Users set a shaker's speed, temperature and time on a sloping panel. This part is the panel's face. Positions are in mm from the middle of its top edge.
- The flat under it is about 330 wide. It reaches 75 down at the sides and 95 in the middle, where the pod's front bows out.
- Readouts: 30 × 12, behind a lens, at x −79.5, −43.5 and −7.5, y −35.5.
- Ten keys: for each readout's x, at (x − 10.5, −58), (x + 7, −52) and (x + 7, −64); one more at (20, −64).
- Under each key a switch stem stands 0.5 above the panel, in an 8.5 hole. The switch takes 1.6 N and moves 0.25.
- Lamps, 3 across: (−94, −25), (−81, −25), (−81, −58), (−45, −58), (30, −64). A hot-surface lamp is at (−76, −18).
- Screw heads in the panel should be hidden.
- It is wiped with 70% ethanol.
- 400 a year.

Ten keys, three readouts and six lamps share one thin sheet, which also covers the panel's key holes and screws. PET film stands wiping with ethanol and can be embossed hot. It is 0.28 mm thick, so that it gives under a finger.

Each key is a raised pad, 13 × 10 mm at its foot, which is wider than the 8.5 mm hole below. The pad rises 0.7 mm with 45° flanks. The stem stands 0.5 mm above the panel, so 0.2 mm stays free and the film doesn't hold the switch down. A press then moves 0.2 + 0.25 = 0.45 mm. I estimate 4.3 N for it, film and switch together, which is firm and still to be tested.

The outline is routed after embossing. It is 318 mm wide, 70 mm deep at the sides and 89 mm in the middle, and so follows the pod's bowed front. The readouts' windows and the 3 mm lamp holes are cut through. The hot-surface lamp has a triangular opening, which sets it apart from the round ones.

CAD program (CadQuery, mm):

```python
"""Overlay."""

import cadquery as cq

OVERLAY_W, OVERLAY_SIDE, OVERLAY_MID, FILM, EMBOSS = 318, 70, 89, 0.28, 0.7
READOUTS, READOUT, KEY = [(x, -35.5) for x in (-79.5, -43.5, -7.5)], (30, 12), (12, 9)
KEYS = [(x + dx, y) for x, _ in READOUTS for dx, y in ((-10.5, -58), (7, -52), (7, -64))] + [(20, -64)]
LAMPS, HOT_LAMP = [(-94, -25), (-81, -25), (-81, -58), (-45, -58), (30, -64)], (-76, -18)


def overlay_blank():
    half = OVERLAY_W / 2
    readouts = (
        cq.Workplane("XY")
        .pushPoints(READOUTS)
        .rect(*READOUT)
        .extrude(FILM)
        .edges("|Z")
        .fillet(1.5)
    )
    return (
        cq.Workplane("XY")
        .moveTo(-half, -OVERLAY_SIDE)
        .lineTo(-half, 0)
        .lineTo(half, 0)
        .lineTo(half, -OVERLAY_SIDE)
        .threePointArc((0, -OVERLAY_MID), (-half, -OVERLAY_SIDE))
        .close()
        .extrude(FILM)
        .edges("|Z")
        .fillet(5)
        .cut(readouts)
        .pushPoints(LAMPS)
        .circle(1.5)
        .cutBlind(FILM)
        .center(*HOT_LAMP)
        .transformed(rotate=(0, 0, 90))
        .polygon(3, 2 * 4.5)
        .cutBlind(FILM)
    )


def key_pads(z):
    pad = (
        cq.Workplane("XY")
        .sketch()
        .rect(KEY[0] + 1, KEY[1] + 1)
        .vertices()
        .fillet(2)
        .finalize()
        .extrude(EMBOSS, taper=45)
        .val()
    )
    return (
        cq.Workplane("XY")
        .pushPoints(KEYS)
        .eachpoint(lambda loc: pad.moved(loc))
        .translate((0, 0, z))
    )


result = overlay_blank().union(key_pads(FILM)).cut(key_pads(0))
```
